We need a static seal between an air cylinder's housing and its cover, 3,000 a year. The cylinder is oval and sees up to 8 bar of filtered air, switched on and off with every stroke.

The housing has a step to take the seal. With the origin on the cylinder's axis, its outer wall is an oval 41.4 x 33.4 with corners R13.7. One corner differs, because it goes round an air hole: there the wall leaves the long side at x 9.9 (R13.7), runs in at 24° to x 14.2, y −14.8 (R2.5), then straight to a corner at x 20.7, y −14.8 (R2.5). The step is 1.1 deep. The cover's spigot forms the inner wall, 1.35 from the outer one all the way round. It enters the step by 0.6, so the last 0.5 before the step's floor is open to the cylinder. The cover closes metal to metal on the housing, so the seal's squeeze depends on its height.

The room is 1.35 x 1.1 mm, and its outline is not one a stock ring would follow at the R2.5 corner. A ring moulded to shape in nitrile lies in the step without stretching, and the odd corner lets it go in only one way.

I make the section 0.9 wide and 1.5 high. Closing the cover squeezes it by 0.4 mm, which is 27 %. With a moulding tolerance of 0.15 on the height, the squeeze stays between about 18 and 33 %.

Rubber keeps its volume, so it needs somewhere to go. With edges rounded to 0.4 the section has 1.21 mm² in a room of 1.49 mm², or 82 % full, and the gap past the spigot's end gives it a little more. The mould parts at mid-height, which keeps flash off the top and bottom sealing faces.

CAD program (FreeCAD, mm):

```python
"""Cover gasket."""

import math

import FreeCAD as App
import Part
from FreeCAD import Vector

BORE = (39, 31, 12.5)  # length, width, radius
OPENING_RISER = (18.2, -12.3)
GASKET_W, GASKET_H, GASKET_R = 0.9, 1.5, 0.4
GLAND_STEP = 1.2
EAR_R, EAR_ANGLE = 2.5, 24  # an ear goes round the air hole at OPENING_RISER; gasket and cover fit one way only


def grown(oval, by):
    length, width, radius = oval
    return length + 2 * by, width + 2 * by, radius + by


def gland_outline():
    """Corners (x, y, radius) of the step's outer wall, with its ear round the air hole."""
    length, width, radius = grown(BORE, GLAND_STEP)
    x, y, ear = length / 2, width / 2, OPENING_RISER[1] - EAR_R
    bend = x - radius + radius * math.tan(math.radians(EAR_ANGLE / 2))
    return [(x, y, radius), (-x, y, radius), (-x, -y, radius), (bend, -y, radius),
            (bend + (y + ear) / math.tan(math.radians(EAR_ANGLE)), ear, EAR_R), (x, ear, EAR_R)]


GLAND_OUTLINE = gland_outline()


def rounded(corners):
    """A face through corners (x, y, radius)."""
    points = [Vector(x, y, 0) for x, y, _ in corners]
    arcs = []
    for i, (_, _, radius) in enumerate(corners):
        corner = points[i]
        back = (points[i - 1] - corner).normalize()
        ahead = (points[(i + 1) % len(points)] - corner).normalize()
        half = back.getAngle(ahead) / 2
        reach = radius / math.tan(half)
        inward = (back + ahead).normalize()
        arcs.append((corner + back * reach,
                     corner + inward * (radius / math.sin(half) - radius),
                     corner + ahead * reach))
    edges = []
    for i, (start, middle, end) in enumerate(arcs):
        edges.append(Part.LineSegment(arcs[i - 1][2], start).toShape())
        edges.append(Part.Arc(start, middle, end).toShape())
    return Part.Face(Part.Wire(edges))


outline = rounded(GLAND_OUTLINE)
opening = outline.makeOffset2D(-GASKET_W)
height = Vector(0, 0, GASKET_H)
gasket = outline.extrude(height).cut(opening.extrude(height))
gasket.translate(Vector(0, 0, -GASKET_H / 2))
rims = [e for e in gasket.Edges if abs(abs(e.CenterOfMass.z) - GASKET_H / 2) < 1e-5]
gasket = gasket.makeFillet(GASKET_R, rims)

result = gasket
Part.show(result)
```
